Two of these per truck, 40 a year, join the upper and lower fork bars into a frame that tilts 2 degrees down and 4 up. Dimensions are from the tilt pin's axis, forward and up.

The pin is 40 mm and must not turn in the frame. Both bars are 40 thick, with their backs 60 ahead. The upper one spans 46 below to 54 above the axis; the lower one's top is 253 below. On that top a gusset, 25 thick and 75 high, is welded to each side of the upright, 66 to 91 ahead. Fork shanks slide along the bars' fronts, 100 ahead. Their hooks pass over the upper bar and hang down to 41 above the axis, from 48 ahead.

A fixed plate lies 205 below the axis, reaching 45 ahead. It should catch the frame if the forks are pushed up from below. Stay within 90 behind the axis.

Each upright takes 8 kN at 1,050 ahead, and 30 kN forward from a ram on the lower bar. One of the two also carries an inclinometer (two M5, 84 apart, centred 15 ahead and 90 below), and each lets a 4 mm cable through.

The load tries to pull the upper bar forward and push the lower one back, so the upright is a deep plate in line with that pull. I use S355, 25 thick, laser-cut. A tongue 207 high fits between the bars and can be welded to both, and the plate also backs the upper bar. The tongue's foot is only 36 x 25, and the bars twist it as the forks bend them, so it relies on the gussets: the frame mustn't be loaded without them. The tongue stops 4 short of the bars' fronts, so the forks slide past.

The pin's hole is bored in line through both uprights after welding. It sees about 31 kN, or 31,000 / (40 x 25) = 31 MPa. An M8 thread from the top takes a set screw that holds the pin.

The top front corner is sloped to clear the hooks. The heel reaches 70 behind the pin and 5 above the fixed plate. It touches at about 6 degrees, beyond the working tilt. A 30 mm hole takes a grommet for the cable, and the inclinometer has its own threads.

The part in build123d (millimetres):

```python
"""Tilt upright. Joins the bars and hangs on the tilt pin. If the forks are caught from below, its heel meets the fixed plate (ANCHOR_BAR) at about 6 degrees.

x is forward and y is up; the tilt pin's axis is at (1070, 520), not at the origin."""

from build123d import *

FORE = (1, 0, 0)
LEFT = (0, 1, 0)
RIGHT = (0, -1, 0)
EARS = [(0, -42), (0, 42)]  # the inclinometer's two screws, from its middle
FORK_BACK = 1170
FORK_Z = 15
BAR_THICK = 40
BAR_HIGH = 100
BAR_SPAN = 407
BAR_CLEAR = 152
BAR_BOTTOM = FORK_Z + BAR_CLEAR
BAR_TOP, BAR_X = BAR_BOTTOM + BAR_SPAN, FORK_BACK - BAR_THICK
CARRIAGE_PLATE = 25
ANCHOR_BAR_Z = 290
FORK_WAY = (1130, 380)
TILT_X = 1070
TILT_Z = 520
TILT_PIN = 40
UPRIGHT_GAP = 5
TILT_SENSOR = (1085, 430)


def outline(*corners, mode=Mode.ADD):
    """A polygon in the sketch; a third number rounds that corner."""
    face = Face(Wire.make_polygon([c[:2] for c in corners]))
    for x, y, radius in (c for c in corners if len(c) > 2 and c[2]):
        face = face.fillet_2d(radius, [face.vertices().sort_by_distance((x, y, 0))[0]])
    add(face, mode=mode)


def holes(d, points):
    with Locations(*points):
        Circle(d / 2, mode=Mode.SUBTRACT)


def about(centre, points):
    return [(centre[0] + x, centre[1] + y) for x, y in points]


def aim(at, way, x=None):
    """The place whose z points that way."""
    return Location(Plane(origin=at, z_dir=way, x_dir=x or (FORE if abs(Vector(way).X) < 0.5 else LEFT)))


def rod(d, at, way, length, mode=Mode.ADD):
    with Locations(aim(at, way)):
        Cylinder(d / 2, length, align=(Align.CENTER, Align.CENTER, Align.MIN), mode=mode)


def bore(d, at, way, length):
    rod(d, at, way, length, Mode.SUBTRACT)


low, high, front, crown = BAR_BOTTOM + BAR_HIGH, BAR_TOP - BAR_HIGH, FORK_BACK - 4, TILT_Z + 45
heel, sole = TILT_X - 70, ANCHOR_BAR_Z + CARRIAGE_PLATE + UPRIGHT_GAP
with BuildPart() as plate:
    with BuildSketch():
        outline((heel, sole, 10), (BAR_X, sole, 8), (BAR_X, low), (front, low), (front, high), (BAR_X, high), (BAR_X, crown - 20), (BAR_X - 25, crown, 10), (TILT_X - 45, crown, 35))
        holes(TILT_PIN, [(TILT_X, TILT_Z)])
        holes(30, [FORK_WAY])
        holes(5, about(TILT_SENSOR, EARS))
    extrude(amount=CARRIAGE_PLATE)
    bore(8, (TILT_X, crown, CARRIAGE_PLATE / 2), RIGHT, crown - TILT_Z)

result = plate.part
```
